This ring holds a compass's glass in its case and gives the lid something to latch on. It rests on a step in the case wall, z = 0, inside a 74.8 mm bore that ends at a rim at z = 7.5. The glass is 72 mm across and 2 mm thick; its top belongs at z = 9.2, and foam pushes it up with 25 N. A dial 72 mm across reaches z = 6.5. The lid's skirt is 74.8 mm inside and its top leaves room up to z = 12.2. Two dimples in the skirt, 1.8 mm in radius, reach in to 36.97 mm from the axis at z = 10.2 and need a catch. A rivet head, 3.6 mm across, stands 0.6 mm inside the case wall at z = 2.5. The view should be at least 62 mm wide. A repairer must be able to remove the ring, which must be non-magnetic. 20,000 yearly.

I press the ring from 0.6 mm C260 brass and skim only the faces that fit something. The skirt is turned to 74.87 mm, an interference of 0.07 mm in the bore, with a lead-in at the bottom. It bottoms on the step, so the glass feels only the foam, not the press.

Above the skirt the wall steps in to 74.2 mm outside, which clears the lid by 0.3 mm and keeps the glass central within 0.5 mm. It turns over a round crest at z = 12, 0.2 mm under the lid, and slopes in at 45 degrees to a 66.6 mm opening. The underside of that lip is skimmed flat at z = 9.2 to seat the glass.

A groove 2 mm wide and 0.2 mm deep has its upper edge at z = 10.8, where the dimples catch. It sits above the case rim, so a repairer's blade can use it too. A slot 5 mm wide in the skirt passes the rivet head.

The part in FreeCAD (millimetres):

```python
"""Bezel."""

import FreeCAD as App
import Part
from FreeCAD import Vector
from math import atan2, cos, radians, sin, sqrt, tan

CASE_D, CASE_H = 76, 11
CASE_T = 0.8
SEAT_T, SEAT_DEPTH = 0.6, 7.5  # the wall is skimmed for the bezel, whose skirt stops on the step
SEAT_D = CASE_D - 2 * SEAT_T
DIAL_H = 9.2
DIAL_Z = CASE_T
SPACER_T = 1
SPACER_SQUEEZE = 0.3
SPACER_Z = DIAL_Z + DIAL_H
GLASS_D, GLASS_T = 72, 2
GLASS_Z = SPACER_Z + SPACER_T - SPACER_SQUEEZE
LID_T = 0.6
DIMPLE_R = 1.2
DIMPLE_Z = 2.7
DIMPLE_GRIP, DIMPLE_PRELOAD = 0.13, 0.03  # reach into the bezel's groove, and the spring left when shut
BEZEL_D, BEZEL_OPENING, BEZEL_H = 74.2, 66.6, 12
BEZEL_CREST, BEZEL_SLOPE = 1.1, 45
BEZEL_T, SKIRT_D = 0.6, 75.1  # sheet, and the skirt before it is skimmed
JOGGLE_Z, JOGGLE_H, JOGGLE_R = 6.2, 1, 1.5  # the step in from the skirt, which centres the glass
SPIGOT_D, LEAD_IN = SEAT_D + 0.07, (0.1, 0.5)  # press fit in the case
RIVET_SLOT = 5  # passes the post's rivet
BEZEL_Z = CASE_H - SEAT_DEPTH
LIP_Z = GLASS_Z + GLASS_T - BEZEL_Z
GROOVE_W, GROOVE_DEPTH = 2, 0.2  # the dimples catch under its upper edge, and so does a blade at a repair
GROOVE_TOP = SEAT_DEPTH + DIMPLE_Z + sqrt((DIMPLE_R + LID_T)**2 - (DIMPLE_R + LID_T - DIMPLE_GRIP + DIMPLE_PRELOAD)**2)
POST_Z = 6


def line(start, end):
    """A straight edge."""
    return Part.LineSegment(start, end).toShape()


def arc(start, end, centre):
    """The shorter arc between two points about a centre."""
    towards = (start - centre) + (end - centre)
    middle = centre + towards.normalize() * start.distanceToPoint(centre)
    return Part.Arc(start, middle, end).toShape()


def bezel_line(below=0):
    """The pressed bezel's outside, or a line parallel to it: up the skirt, over the crest and down the slope.

    It is closed along the axis.
    """
    skirt, wall = SKIRT_D / 2 - below, BEZEL_D / 2 - below
    lean = atan2(skirt - wall, JOGGLE_H)
    knee = JOGGLE_Z - below * tan(lean / 2)
    crest = Vector(BEZEL_D / 2 - BEZEL_CREST, 0, BEZEL_H - BEZEL_CREST)
    # Lengths the two bends of the joggle take from their corners
    lower_r = JOGGLE_R - below
    upper_r = JOGGLE_R - BEZEL_T + below
    lower = lower_r * tan(lean / 2)
    upper = upper_r * tan(lean / 2)
    r = BEZEL_CREST - below
    end = radians(90 + BEZEL_SLOPE)
    top = crest + Vector(r * cos(end), 0, r * sin(end))

    p1 = Vector(skirt, 0, 0)
    p2 = Vector(skirt, 0, knee - lower)
    p3 = Vector(skirt - lower * sin(lean), 0, knee + lower * cos(lean))
    p4 = Vector(wall + upper * sin(lean), 0, knee + JOGGLE_H - upper * cos(lean))
    p5 = Vector(wall, 0, knee + JOGGLE_H + upper)
    p6 = Vector(wall, 0, crest.z)
    p7 = top + Vector(-BEZEL_CREST * 3 * sin(end), 0, BEZEL_CREST * 3 * cos(end))
    p8 = Vector(0, 0, p7.z)
    p9 = Vector(0, 0, 0)
    return Part.Wire([
        line(p1, p2),
        arc(p2, p3, p2 - Vector(lower_r, 0, 0)),
        line(p3, p4),
        arc(p4, p5, p5 + Vector(upper_r, 0, 0)),
        line(p5, p6),
        arc(p6, top, crest),
        line(top, p7),
        line(p7, p8),
        line(p8, p9),
        line(p9, p1),
    ])


def polygon(points):
    """A closed polygon in XZ."""
    return Part.makePolygon([Vector(x, 0, z) for x, z in points + points[:1]])


def turned(profile):
    """A profile in XZ, turned about Z."""
    return Part.Face(profile).revolve(Vector(0, 0, 0), Vector(0, 0, 1), 360)


outside = turned(bezel_line())
inside = turned(bezel_line(BEZEL_T))

# The opening, the lip's seat on the glass, the press fit and the groove
opening = Part.makeCylinder(BEZEL_OPENING / 2, BEZEL_H)
lip_seat = Part.makeCylinder(GLASS_D / 2, LIP_Z)
press_fit = turned(polygon([
    (SPIGOT_D / 2 - LEAD_IN[0], 0), (SKIRT_D, 0), (SKIRT_D, SEAT_DEPTH), (SPIGOT_D / 2, SEAT_DEPTH),
    (SPIGOT_D / 2, LEAD_IN[1]),
]))
groove_r = BEZEL_D / 2 - GROOVE_DEPTH
groove = turned(polygon([
    (groove_r, GROOVE_TOP), (groove_r + BEZEL_T, GROOVE_TOP),
    (groove_r + BEZEL_T, GROOVE_TOP - GROOVE_W), (groove_r, GROOVE_TOP - GROOVE_W),
]))

rivet_z = POST_Z - BEZEL_Z
left, right = Vector(-RIVET_SLOT / 2, 0, rivet_z), Vector(RIVET_SLOT / 2, 0, rivet_z)
down = Vector(0, 0, -2 * rivet_z)
rivet_slot = Part.Face(Part.Wire([
    line(left + down, left),
    Part.Arc(left, Vector(0, 0, rivet_z + RIVET_SLOT / 2), right).toShape(),
    line(right, right + down),
    line(right + down, left + down),
])).extrude(Vector(0, -SKIRT_D, 0))

bezel = (
    outside
    .cut(inside)
    .cut(opening)
    .cut(lip_seat)
    .cut(press_fit)
    .cut(groove)
    .cut(rivet_slot)
    .removeSplitter()
)

result = bezel
Part.show(result)
```
